The hand-held teaching pendant of a soldering robot has 32 silicone keys, four across and eight down. They come up through one large window in its acrylic face, and we want a frame that separates them.

Take the keypad's centre as zero. Keys are 10.5 mm wide and 9 mm high, at a pitch of 13.5 mm across and 11.7 mm up. They stand 1.8 mm above the face. The window is 52.5 mm wide and 92.5 mm high. The pendant's rim stands 1 mm above the face, and the frame shouldn't stand higher than that. The face is 68 mm wide here and ends 53 mm below the centre; a display surround begins 58 mm above it.

Fingertips press on the bars as well as the keys. The keys are pale grey and must stand out clearly. Make it for 200 pendants a year.

At 1 mm thick the frame lies flush with the pendant's rim and leaves the keys 0.8 mm proud, enough to find by touch.

Each key window is 11 x 9.5 mm, so a key has 0.25 mm of room a side. Between them remain bars of 2.5 mm upright and 2.2 mm level. They form one grid, and each crossing passes part of a fingertip's push on to its neighbours.

That isn't enough to carry them over an open window. A push of 10 N in the middle of one level bar, 2.2 x 1 mm and held at both ends of its 52.5 mm, gives 10 x 52.5 / 8 = 66 N mm, or 179 MPa. If the neighbours take two thirds of it, 60 MPa remains, where acrylic breaks at about 70, and by bending alone the bar would sag over 4 mm. So the designer of the face, which is 1.5 mm thick, is asked to give it the same 32 windows of 11 x 9.5 mm, with corners of 1.25 mm radius, instead of its one large window, and the frame is glued to the face's bars as well. No frame is made until the face has these windows. The shell under the face keeps its opening of 52.5 x 92.5 mm, so the span stays the same. The bars are then 2.5 mm thick together, and even a level one that takes the whole push sees only 29 MPa, and an upright one, 92.5 mm long, 44 MPa. They are 2.5³ = 16 times as stiff, so with the neighbours' help the sag falls to about 0.3 mm. Pegs through the corner windows line up frame and face while the glue sets, so that the keys keep their room.

The outline is 60 x 99 mm. It reaches past the shell's opening by 3.75 mm at the sides and 3.25 mm at top and bottom, and this rim is glued to the face like the bars. Acrylic on acrylic grows alike, so the glue isn't sheared as the pendant warms.

Black acrylic sheet sets off the pale keys and needs no paint. A laser cuts all 32 windows with clean edges and without a tool.

The part in FreeCAD (millimetres):

```python
"""Pendant key frame. The keypad's centre lies at x = 0, y = 338.95, and the underside, which is glued to the face, at z = 0."""

import FreeCAD as App
import Part
from FreeCAD import Vector

PENDANT_KEYS = [(13.5 * (i - 1.5), 298 + 11.7 * k) for i in range(4) for k in range(8)]
PENDANT_KEY = (10.5, 9)


def window(centre, size, radius, bottom, top):
    """A block with rounded upright edges, from z = bottom to z = top."""
    corner = Vector(centre[0] - size[0] / 2, centre[1] - size[1] / 2, bottom)
    block = Part.makeBox(size[0], size[1], top - bottom, corner)
    return block.makeFillet(radius, [e for e in block.Edges if e.BoundBox.ZLength > 0.5])


KEYPAD_MID = sum(z for x, z in PENDANT_KEYS) / len(PENDANT_KEYS)

part = window((0, KEYPAD_MID), (60, 99), 3, 0, 1)
part = part.cut([window(key, (PENDANT_KEY[0] + 0.5, PENDANT_KEY[1] + 0.5), 1.25, -1, 2) for key in PENDANT_KEYS])

result = part
Part.show(result)
```
